- In a robot's palm a yoke slides along an 8 mm steel post to spread two fingers. This part holds the post's free end. Datum: the end face of the palm's rib, on the palm's middle plane. y runs outward, z out of the palm.
- The post stands at y = 28.5 and ends at z = 2.5. It is put in last, from outside.
- The rib lies from y = 14 to 20. It has a notch 23.05 mm wide and 4 mm deep, and a palm plate covers it as far as y = 21.
- An outer plate lies from y = 58 to 63, its top edge at z = 0. It has holes for M3 screws at x = ±8, z = −3.
- The yoke comes up to z = −6.7. The fingers leave 13 mm on each side of the middle plane.
- Nothing may stand above z = 5.
- The post pushes sideways, along x, with up to 450 N.
- 50 a year.

The post's push has to reach the palm on both sides of it. The bridge therefore spans from the rib to the outer plate. A tenon 4 mm thick fills the rib's notch with 0.05 mm of play, and two M3 screws hold the other end. Of the 450 N, the tenon takes 450 × 29.5 / 41 = 324 N.

The palm plate closes over the tenon, so that end needs no screw.

It is 23 mm wide, which leaves the fingers 1.5 mm a side. The body is 8.5 mm high, from z = −6 to 2.5: its underside clears the yoke by 0.7 mm, and its top is level with the post's end.

The post's hole is reamed to 8.03 mm and chamfered on top, where the post goes in. A lip 2.2 mm thick reaches over the outer plate's edge. The steps face both up and down, so the part is milled from 6061 in two set-ups; the threads in its end need a third.

The model, in CadQuery:

```python
"""Guide bridge. It lies between the paired fingers, from a notch in the rib to the outer plate, and holds the far end of the yoke's guide post.

The rib's end face, the brief's z = 0, is at z = 200 here; x and y are the brief's.
"""

import cadquery as cq

PALM = dict(y=126, face_thick=5, rib=(14, 20), end=200)
SIDE_PLAY = 0.2
GUIDE_POST = 8
SPREAD = dict(post_y=28.5)
BRIDGE = dict(width=23, z=(194, 202.5), tenon=4, lip=2.2, screw_x=8, screw_z=197)
PITCH = {2.5: 0.45, 3: 0.5, 4: 0.7, 5: 0.8, 6: 1, 8: 1.25, 10: 1.5, 16: 2}
LEAD_IN = 0.3
FIT = 0.03


def tapped(holes, d, depth):
    """A blind thread, drilled three pitches deeper."""
    return holes.cboreHole(round(d - PITCH[d], 2), d, depth, depth + 3 * PITCH[d])


def led_in(holes, d, lead=LEAD_IN):
    """A bore with a chamfered mouth."""
    return holes.cskHole(d, d + 2 * lead, 90)


PALM_Y = PALM["y"] / 2
FACE_Y = PALM_Y - PALM["face_thick"]
# (z, x), as the ZX plane takes them
BRIDGE_SCREWS = [(BRIDGE["screw_z"], side * BRIDGE["screw_x"]) for side in (-1, 1)]

(low, top), (inner, outer) = BRIDGE["z"], PALM["rib"]
tenon, lip = PALM["end"] - BRIDGE["tenon"], top - BRIDGE["lip"]

bridge = (
    cq.Workplane("YZ")
    .polyline([
        (inner, tenon), (outer + SIDE_PLAY, tenon), (outer + SIDE_PLAY, low), (FACE_Y, low), (FACE_Y, lip), (PALM_Y, lip),
        (PALM_Y, top), (outer + 1.5, top), (outer + 1.5, PALM["end"]), (inner, PALM["end"])])
    .close()
    .extrude(BRIDGE["width"] / 2, both=True)
    .edges("|Z").edges("<Y").chamfer(0.5)
)
bridge = led_in(
    bridge.copyWorkplane(cq.Workplane("XY", origin=(0, 0, top))).pushPoints([(0, SPREAD["post_y"])]),
    GUIDE_POST + FIT)
bridge = tapped(
    bridge.copyWorkplane(cq.Workplane("ZX", origin=(0, FACE_Y, 0))).pushPoints(BRIDGE_SCREWS),
    3, 7)

result = bridge
```
